Please design the main housing of a lift carriage that runs on a 50 mm square column and carries a film holder. Origin: column axis, housing's lower edge. The lift chain hangs on the +x side; its plates come to x = 62.5.

- Guide blocks 109.4 mm square fit in both ends. The lower block's flange at z = 0 and an end plate at z = 297 are drawn together onto your part by rods at (±48, ±48).
- A separate back closes the +y side and meets your part at y = 34.
- Inside the +x wall sits a catch block on two M8 screws at y = 2, z = 186 and 210. It passes on the chain's pull, 1.1 kN at worst. If the chain breaks, it also catches the carriage, some 40 kg with a full roll, after a fall of up to 100 mm.
- Its pawl, 7.5 mm thick, comes out through that wall at y = -13.85 and sweeps z = 223 to 241. A spring peg with a 4.2 mm shank sits below it at z = 206.
- Also on that wall: a cable bracket on M5 at y = 23, z = 225 and 250, and a switch on M4 at y = -24 and -36, z = 201.

150 a year, for indoor use.

A closed box can't be folded in a press brake, so this part is a U of 3 mm steel sheet, open towards +y, and the back is welded on at the seam. It is 116 mm square outside. That gives 110 mm inside, 0.3 mm a side round the guide blocks, and leaves 4.5 mm to the chain.

Everything that the chain side needs is laser-cut before folding. The pawl's window is 12 x 23 mm, which clears the pawl by 2.2 mm on each side and 1.5 mm above. Two 9 mm holes take the block's screws. The chain pulls 15.8 mm beside them, so on their 24 mm pitch 1.1 kN loads each with 0.91 kN; on an 8 mm screw in a 3 mm wall that is 38 MPa of bearing pressure.

A caught fall is much harder on them. If 40 kg stop within 5 mm after falling 100 mm, the block pushes with 8 kN, and the bearing pressure is some 280 MPa. That is over the 235 MPa yield point of plain sheet steel, and the wall bends as well. These sums don't show that it holds: before the part is released, a carriage with a full roll must be dropped onto its catch.

The cable bracket gets 6.4 mm holes for clinch nuts, because its screws go in once the carriage is closed. The light switch needs only M4 threads tapped in the sheet. After welding, the shell is powder-coated.

CAD program (build123d, mm):

```python
"""Carriage shell."""

import math
from build123d import *

TOOTH_W = 5.3
GEAR_HUB = 63
DRIVE_Y = -55
SHAFT_STUB = 14.5
SHOULDER_L = 7
SHOULDER_Z = SHAFT_STUB + GEAR_HUB
SPROCKET_Z = SHOULDER_Z + SHOULDER_L
SHAFT_Y = DRIVE_Y - GEAR_HUB / 2 - SHAFT_STUB
CHAIN_Y = SHAFT_Y + SPROCKET_Z + TOOTH_W / 2
SLIDER, SLIDER_H, SLIDER_T, SLIDER_SEAM = 116, 297, 3, 34  # the welded seams
PAWL_Z = 232
PIVOT_L = 10
WASHER_T = 1.6
PAWL_EYE = 4.3
PAWL_ROOF = 9
PAWL_LEG = -26
PAWL_OFF = (PIVOT_L + WASHER_T) / 2
PAWL_WINDOW = (12, 23)
PAWL_BLOCK = (25, 30)
PAWL_STEP = 10
PAWL_SCREWS = (-46, -22)
PAWL_SCREW_Y = PAWL_OFF + (PAWL_BLOCK[1] - PAWL_STEP) / 2  # from the chain's plane
SLACK_REACH = 9
SLACK_GAP = 0.5
SLACK_Z, SLACK_SCREWS = PAWL_Z - PAWL_EYE - SLACK_GAP - SLACK_REACH, [(-10, -17), (-22, -17)]
LOOP_SCREWS = [(23, 225), (23, 250)]
CLEAR = {3: 3.4, 4: 4.5, 5: 5.5, 6: 6.6, 8: 9}
CLINCH, STANDOFF_D = {5: (6.4, 8.7, 2), 6: (8.7, 11, 4)}, 4.2  # shank, body, height
UP = (0, 0, 1)


def outline(*corners):
    """A face through corners (x, y), or (x, y, radius) where it is rounded."""
    points, turns, edges = [Vector(c[0], c[1]) for c in corners], [], []
    for k, (corner, p) in enumerate(zip(corners, points)):
        a, b = (points[k - 1] - p).normalized(), (points[(k + 1) % len(points)] - p).normalized()
        r, half = corner[2] if len(corner) > 2 else 0, math.radians(a.get_angle(b)) / 2
        back = r / math.tan(half)
        turns.append((p + a * back, p + (a + b).normalized() * (r / math.sin(half) - r), p + b * back) if r else (p, None, p))
    for (start, middle, end), following in zip(turns, turns[1:] + turns[:1]):
        if middle is not None:
            edges.append(Edge.make_three_point_arc(start, middle, end))
        if (following[0] - end).length > 1e-6:
            edges.append(Edge.make_line(end, following[0]))
    return Face(Wire(edges))


def folded(t, *path):
    """Section of a sheet t thick that lies left of a square-cornered path; a corner is (x, y), or (x, y, inner radius) if that isn't t."""
    points, right, left = [Vector(p[0], p[1]) for p in path], [], []
    ways = [(b - a).normalized() for a, b in zip(points, points[1:])]
    for corner, p, before, after in zip(path, points, ways[:1] + ways, ways + ways[-1:]):
        turn, r = round(before.cross(after).Z), corner[2] if len(corner) > 2 else t
        across = p + Vector(0, 0, t).cross(before + after if turn else before)
        right.append((p.X, p.Y, {1: r + t, 0: 0, -1: r}[turn]))
        left.append((across.X, across.Y, {1: r, 0: 0, -1: r + t}[turn]))
    return outline(*right, *left[::-1])


def drill(d, places, plane=Plane.XY, depth=None):
    """Holes square to a plane: through, or depth to each side of it."""
    with Locations(*[plane.location * Pos(*p) for p in places]):
        Hole(d / 2, depth)


def slider_shell():
    half = SLIDER / 2
    extrude(folded(SLIDER_T, (-half, SLIDER_SEAM), (-half, -half), (half, -half), (half, SLIDER_SEAM)), SLIDER_H, dir=UP)


def catch_openings(side, z):
    """In the wall that faces the chain: the window for the pawl's tail, and the holes of block and spring peg."""
    wall = Plane.YZ.offset(side * SLIDER / 2)
    window = wall * Pos(CHAIN_Y, z + PAWL_ROOF + 1.5 - PAWL_WINDOW[1] / 2) * outline(*[(i * PAWL_WINDOW[0] / 2, j * PAWL_WINDOW[1] / 2, 1) for i, j in ((-1, -1), (1, -1), (1, 1), (-1, 1))])
    extrude(window, SLIDER_T, dir=(-side, 0, 0), mode=Mode.SUBTRACT)
    drill(STANDOFF_D, [(CHAIN_Y, z + PAWL_LEG)], wall, 2 * SLIDER_T)
    drill(CLEAR[8], [(CHAIN_Y + side * PAWL_SCREW_Y, z + screw) for screw in PAWL_SCREWS], Plane.YZ.offset(SLIDER / 2), 2 * SLIDER_T if side > 0 else None)


rear = Plane.YZ.offset(SLIDER / 2)
with BuildPart() as shell:
    slider_shell()
    catch_openings(1, PAWL_Z)
    drill(CLINCH[5][0], LOOP_SCREWS, rear, 2 * SLIDER_T)
    drill(4, [(CHAIN_Y + y, SLACK_Z + z) for y, z in SLACK_SCREWS], rear, 2 * SLIDER_T)

result = shell.part
```
